Three trays hang between two leaning rails of a shop robot, and this arm carries the right side of each: 6,000 a year, all alike. From the tray's centreline and top, the rail's face is 208 mm out, or 191 mm for the lowest tray. Its fixing centre lies 35 mm down, with M6 threads at ±6 mm and 4 mm pin holes at ±17 mm on a line that drops 11.5 degrees to the rear. A frame bar, 20 mm wide and centred 150 mm out, rests 13 mm down, with M5 screws 80 mm ahead of and 40 mm behind the fixing centre; the width may vary by 2.5 mm each way. A cable of 3 mm leaves the rail 28 mm ahead of that centre. The lowest tray holds 20 kg, the others 10 kg.

An angle of 3 mm S235 does the job: a flange under the frame bar and a web against the rail. If all 20 kg lies over one arm, 200 N acts 41 mm from the rail's face and makes 8.2 N m. Counting only 46 mm of web, just above the fixing holes, 69 mm³, that is 119 MPa against a yield of 235. The upper arms have a longer lever but half the load, and reach 84 MPa.

The flange is 160 mm long to reach both frame screws. It has two pairs of slots, 17 mm apart, so one arm fits both rail distances, and each slot gives 2.5 mm of float either way. The web narrows to the rail's width at its lower edge.

Two M6 clamp the arm, and the pins stop it from turning when goods stand on the tray's front edge. An 8 mm hole takes a grommet for the cable. Laser and press brake make it, then the pin holes are drilled.

The model, in build123d:

```python
"""Right tray arm."""

import math
from itertools import pairwise
from build123d import *

SIDES = (1, -1)  # left, right
CLEAR = {3: 3.4, 4: 4.5, 5: 5.5, 6: 6.6}
BEND_R = {2: 2, 3: 3, 6: 9}  # inside radius by thickness
LEAN = 11.5
RAIL_X = 218
RAIL_MID_X = 235
RAIL_V = 47
RAIL_T = 27
LOOM_V = 28.2
ARM_DROP = 35
ARM_BOLT_V, ARM_PIN_V, ARM_PIN = 6, 17, (4, 12)  # two screws clamp each arm, and two spring pins take its moment
TRAY_T = 3
ARM_T, ARM_X, ARM_SPAN, ARM_DEPTH, ARM_SCREWS = 3, RAIL_MID_X - RAIL_T, (-100, 60), 49, (-80, 40)
ARM_SHIFT = (RAIL_MID_X - RAIL_X, 0, 0)  # the lowest pair sits where the rails are closer
ARM_GROMMET = (8, ARM_T, 11)
FRAME_X = 150
FRAME_W = 20
FRAME_T = 10
FRAME_FLOAT = 2.5


def outline(*corners):
    """A face through the corners (x, y) or (x, y, radius)."""
    with BuildSketch() as face:
        Polygon(*[c[:2] for c in corners], align=None)
        for x, y, *radius in corners:
            if radius:
                fillet(face.vertices().sort_by_distance((x, y, 0))[0], radius[0])
    return face.sketch


def beside(points, gap, radius):
    """The corners of a line with bends of that radius, moved gap to its left."""
    ways = [(Vector(b) - Vector(a)).normalized() for a, b in pairwise(points)]
    corners = []
    for point, before, after in zip(points, [ways[0], *ways], [*ways, ways[-1]]):
        p = Vector(point) + Vector(-before.Y - after.Y, before.X + after.X) * gap / (1 + before.dot(after))
        turn = before.cross(after).Z
        corners.append((p.X, p.Y, radius - gap * math.copysign(1, turn)) if abs(turn) > 1e-6 else (p.X, p.Y))
    return corners


def bent(points, thickness):
    """The section of a folded sheet about its middle line."""
    radius = BEND_R[thickness] + thickness / 2
    return outline(*beside(points, thickness / 2, radius), *beside(points, -thickness / 2, radius)[::-1])


def both_sides(points):
    return [(s * x, y) for s in SIDES for x, y in points]


def facing(point, way):
    """A place whose z axis points that way."""
    return Location(Plane(point, z_dir=way))


def across(face):
    """A side view drawn out through the whole width."""
    with BuildPart() as body:
        extrude(Plane.YZ * face, 300, both=True)
    return body.part


def arm_spot(v):
    """(y, z) on a tray arm of the point at v on the line of its two bolts."""
    return v * math.cos(math.radians(LEAN)), -ARM_DROP - v * math.sin(math.radians(LEAN))


def make_left_tray_arm():
    top, web_x, (y0, y1) = -TRAY_T - FRAME_T, ARM_X - ARM_T / 2, ARM_SPAN
    section = bent([(FRAME_X - FRAME_W / 2, top - ARM_T / 2), (web_x, top - ARM_T / 2), (web_x, -ARM_DEPTH)], ARM_T)
    side = outline((y0, 0), (y0, top - 15, 3), (-RAIL_V, -ARM_DEPTH - 1, 6), (RAIL_V, -ARM_DEPTH - 1, 3), (y1, top - 15, 3), (y1, 0))
    with BuildPart() as arm:
        extrude(Plane.XZ * section, 120, both=True)
        add(across(side), mode=Mode.INTERSECT)
        with BuildSketch(Plane.XY.offset(top)):
            with Locations(*[(FRAME_X + shift, y) for shift in (0, ARM_SHIFT[0]) for y in ARM_SCREWS]):
                SlotCenterToCenter(2 * FRAME_FLOAT, CLEAR[5])
        extrude(amount=-ARM_T, mode=Mode.SUBTRACT)
        for v, d in (*both_sides([(ARM_BOLT_V, CLEAR[6]), (ARM_PIN_V, ARM_PIN[0])]), (-LOOM_V, ARM_GROMMET[0])):
            with Locations(facing((ARM_X, *arm_spot(v)), (1, 0, 0))):
                Hole(d / 2, ARM_T + 1)
    return arm.part


with BuildPart() as arm:
    mirror(make_left_tray_arm(), Plane.YZ)

result = arm.part
```
